Please draw the right leg's main link for a walking toy. A crank swings it 7° each way, it carries the foot, and it rocks the arm.

Datum: front hip axis at the robot's mid-plane; x outward, y back, z up.

- Hip rod: 4 mm, from the gearbox face at x 12.8 to x 28. The link must stay square on it.
- Crank pin: 3 mm, circling at 3 mm radius about y 7, z 24. It reaches from the crank's disc at x 21.7 to x 24.9.
- Arm lever: a fork with a 3.25 mm slot near x 27.3, to be driven from y −4, z 36.
- Ankle pin: 2 mm at y 0, z −91, in a foot slot 12.3 mm wide centred on x 28.
- Second link: front edge at y 5.7, from z −10 to −64.
- Torso rib: x 25.3, z 21.5 to 29.

Thigh and shin shells are fixed to the link and follow it. Their 2.3 mm screws stand at y 0, z −5.5 (thigh) and y −14, z −72 (shin). Loads: up to 50 N down the leg; 40 N from the crank pin when a child holds the foot; sideways knocks. Yearly need: 150,000.

The link is a lever with one flat working plane, so I mould it in ABS as a 3 mm plate at x 22 to 25, clear of both the crank's disc and the rib.

A slot 3.2 mm wide takes the crank pin, with 2.9 mm of plate on each side. With the foot held, the plate bends most just above the hip hub. There it is about 10 mm wide, and the pin at its highest is 24 mm away: 40 N × 24 mm / 51 mm³ = 19 MPa, about half of ABS's yield strength.

Below the hip, two flanges 8.8 mm high turn the 7.4 mm strip into a channel against sideways knocks. Its rear edge at y 3.7 clears the second link by 2 mm.

The hip hub is 8 mm thick. It starts at x 13 and closes over the rod's end, so it bears on 15 mm of rod and keeps the leg square. The ankle hub is 12 mm long and nearly fills the foot's slot. A 3 mm pin drives the arm's fork. A screw boss under the hip takes the thigh, and a tab at y −14, z −72 is clamped in the shin.

The part in build123d (millimetres):

```python
"""Right leg link.

Against the brief's datum, x here is its y + 4, y is its z + 120, and z is 25 less its x, so z points toward the robot's middle.
The functions draw the link with h outward from the plate's outer face; the last line mirrors it.
"""

from math import acos, atan2, cos, degrees, hypot, radians, sin, tan
from build123d import *

WALL = 1.6
DRAFT = 1
PLAY = 0.2
HIP, ANKLE = (4, 120), (4, 29)
CRANK, THROW = (11, 144), 3
ARM_PIN = (0, 156)
NECK_FORK = (1.2, 166)
PILOT = 1.9
CLEARANCE = 2.6
BOSS = 4.4
SOCKET = 0.8
PIN = 2
HIP_ROD_D = 4


def polar(about, radius, angle):
    return about[0] + radius * cos(radians(angle)), about[1] + radius * sin(radians(angle))


def bearing(a, b):
    return degrees(atan2(b[1] - a[1], b[0] - a[0]))


def oblong(u0, u1, v0, v1, radius=0):
    return [(u0, v0, radius), (u1, v0, radius), (u1, v1, radius), (u0, v1, radius)]


def corners(points):
    """Each corner of an outline (u, v, radius) with the directions that arrive and leave."""
    spots = [Vector(p[0], p[1]) for p in points]
    for k, (spot, p) in enumerate(zip(spots, points)):
        yield spot, (spot - spots[k - 1]).normalized(), (spots[(k + 1) % len(spots)] - spot).normalized(), p[2] if len(p) > 2 else 0


def inset(points, by):
    hand = 1 if sum(a[0] * b[1] - a[1] * b[0] for a, b in zip(points, [*points[1:], points[0]])) > 0 else -1
    moved = []
    for spot, come, go, radius in corners(points):
        spot += Vector(0, 0, hand).cross(come + go) * (by / (1 + come.dot(go)))
        moved.append((spot.X, spot.Y, radius and max(radius - by * (1 if hand * come.cross(go).Z > 0 else -1), 0.3)))
    return moved


def outline(points, h=0):
    """The closed wire through the corners, each rounded by its radius."""
    runs = []
    for spot, come, go, radius in corners(points):
        spot, half = spot + Vector(0, 0, h), acos(max(-1, min(1, come.dot(go)))) / 2
        back = radius * tan(half)
        runs.append([spot - come * back, spot + (go - come).normalized() * (radius / cos(half) - radius), spot + go * back] if radius else [spot])
    edges = []
    for run, following in zip(runs, [*runs[1:], runs[0]]):
        edges += [Edge.make_three_point_arc(*run)] if len(run) > 1 else []
        edges += [Edge.make_line(run[-1], following[0])]
    return Wire(edges)


def pad(points, h0, h1, wall=0, edge=0, bevel=0, draft=DRAFT):
    """An outline drawn from h0 to h1 with draft, its far edge rounded or bevelled; with wall, the room inside it."""
    way, slope = (1 if h1 > h0 else -1), tan(radians(draft))
    h1, edge, bevel = h1 - way * wall, edge and max(edge - wall, 0.4), bevel and max(bevel - 0.6 * wall, 0.3)
    levels = [(h0, 0), *([(h1 - way * bevel, 0)] if bevel else []), (h1, bevel)]
    solid = Solid.make_loft([outline(inset(points, wall + more + slope * abs(h - h0)), h) for h, more in levels], ruled=True)
    return solid.fillet(edge, solid.faces().sort_by(Axis.Z)[-(way > 0)].edges()) if edge else solid


def plate(points, h0, h1):
    return Solid.extrude(Face(outline(points, h0)), (0, 0, h1 - h0))


def post(at, d, h0, h1, draft=0.6, tip=None):
    """A round pin of diameter d at h0 that narrows toward h1 (it widens if the draft is negative)."""
    tip, place = tip or d - 2 * abs(h1 - h0) * tan(radians(draft)), Plane((*at[:2], h0), x_dir=(0.8, 0.6, 0), z_dir=(0, 0, h1 - h0))
    return Solid.make_cone(d / 2, tip / 2, abs(h1 - h0), place) if tip != d else Solid.make_cylinder(d / 2, abs(h1 - h0), place)


def lathe(profile, at=(0, 0)):
    """A profile in (radius, h), revolved about the pull."""
    return Pos(*at[:2]) * Rot(0, 0, 37) * Solid.revolve(Face(Plane.XZ * outline(profile)), 360, Axis.Z)


def one(shapes):
    """The solid, or the solids, that a boolean leaves."""
    solids = [s for shape in (shapes if isinstance(shapes, list) else [shapes]) for s in shape.solids()]
    return solids[0] if len(solids) == 1 else Compound(solids)


def pilot(at, mouth, floor):
    """The hole in which a screw forms its thread."""
    return post(at, PILOT, mouth - (0.5 if floor > mouth else -0.5), floor, 0.55)


def cut(*tools):
    add(list(tools), mode=Mode.SUBTRACT)


LINK_T, LINK_HUB, HIP_HUB, HUB_REACH, ANKLE_HUB = 3, 6.4, 8, 12, 6
LINK_WIDE = 7.4
FLANGE_T = 1.7
FLANGE_HIGH = 8.8
HIP_SCREW = (HIP[0], HIP[1] - 5.5, FLANGE_HIGH + PLAY)
SHIN_SCREWS = [(-10, 48, 3), (23.5, 61.2, 0)]


def bar(points, width, h0=0, h1=LINK_T):
    """A flat link through the points, with round ends."""
    with BuildSketch(Plane.XY.offset(h0), mode=Mode.PRIVATE) as shape:
        for a, b in zip(points, points[1:]):
            with Locations(((a[0] + b[0]) / 2, (a[1] + b[1]) / 2)):
                SlotCenterToCenter(hypot(b[0] - a[0], b[1] - a[1]), width, rotation=bearing(a, b))
    return Solid.extrude(shape.sketch.face(), (0, 0, h1 - h0))


def link_hubs(hip, ankle, high):
    """h is 0 on the link's outer face. The hip hub reaches in to the gearbox, and out to cap the rod; the ankle hub reaches out across the foot."""
    add([post(hip, HIP_HUB, -LINK_T, -HUB_REACH), post(hip, HIP_HUB, -LINK_T, high), post(ankle, LINK_HUB, -0.5, 2 * ANKLE_HUB - LINK_T)])
    r, mouth, floor = HIP_ROD_D / 2 + 0.175, -HUB_REACH, high - WALL
    cut(lathe([(0, mouth - 0.1), (r + 0.4, mouth - 0.1), (r, mouth + 0.4), (r - 0.009 * (floor - mouth), floor), (0, floor)], hip), post(ankle, PIN + 0.3, 2 * ANKLE_HUB - LINK_T + 0.1, -LINK_T - 0.1, 0.5))


CRANK_PIN, ARM_PIN_D, FORK_GAP, FORK_REACH = 3, 3, 4.2, 10.5


def leg_link(neck):
    """Hangs on the front rod; the crank works in its slot, and its head rocks the arm lever."""
    ends = [polar(CRANK, way * (THROW + 0.3), bearing(HIP, CRANK)) for way in (-1, 1)]
    with BuildPart() as link:
        add([bar([ANKLE, HIP], LINK_WIDE, -LINK_T, 0), bar([HIP, ends[0]], 8.4, -LINK_T, 0), bar(ends, 9, -LINK_T, 0), bar([ends[1], ARM_PIN], 7.6, -LINK_T, 0)])
        add(plate([(0.5, 86), (6, 86), (6, HIP[1]), (8, 134), (4.7, 136), (-3.2, HIP[1], 12)], -LINK_T, 0))  # widest where a held leg bends it most
        add(bar([SHIN_SCREWS[0], (ANKLE[0], SHIN_SCREWS[0][1])], 7.2, -LINK_T, 0))
        edge = LINK_WIDE / 2
        add([pad(oblong(*sorted((HIP[0] + way * (edge - FLANGE_T), HIP[0] + way * edge)), ANKLE[1], HIP[1]), 0, FLANGE_HIGH, draft=0.6) for way in (1, -1)])
        add([pad(oblong(HIP[0] - edge + 0.5, HIP[0] + edge - 0.5, *span), 0, FLANGE_HIGH, draft=0.6) for span in ((HIP_SCREW[1] - 1.4, HIP[1] - 2), (89, 90.4), (59, 60.4))])
        add([post(HIP_SCREW, BOSS, -0.5, HIP_SCREW[2] + SOCKET, tip=BOSS - 0.1), post(ARM_PIN, ARM_PIN_D, -0.5, 3.1), post(SHIN_SCREWS[0], BOSS, -LINK_T + 0.5, -LINK_T - SOCKET, 0)])
        if neck:
            add(bar([ARM_PIN, (NECK_FORK[0], NECK_FORK[1] - 2.5)], 7.4, -LINK_T, 0))
            add(plate(oblong(NECK_FORK[0] - 5, NECK_FORK[0] + 5, NECK_FORK[1] - 4, NECK_FORK[1] + 2, 0.5), -LINK_T, 0))
            add([pad(oblong(*sorted((NECK_FORK[0] + way * (FORK_GAP / 2 - 0.05), NECK_FORK[0] + way * 4.8)), NECK_FORK[1] - 3.5, NECK_FORK[1] + 1.7), -1, -FORK_REACH, draft=0.55) for way in (1, -1)])
            cut(plate(oblong(-10, 12, NECK_FORK[1] - 3, NECK_FORK[1] + 5), -0.6, 1))  # clears the arm lever
        link_hubs(HIP, ANKLE, FLANGE_HIGH)
        cut(bar(ends, CRANK_PIN + PLAY, -LINK_T - 1, 1), pilot(HIP_SCREW, HIP_SCREW[2] + SOCKET, -2), post(SHIN_SCREWS[0], CLEARANCE, -5, 1, 0), post(SHIN_SCREWS[0], BOSS + 0.2, -SOCKET, 1, 0))
    return link.part


half = leg_link(neck=False)

result = one(half).mirror(Plane.XY)
```
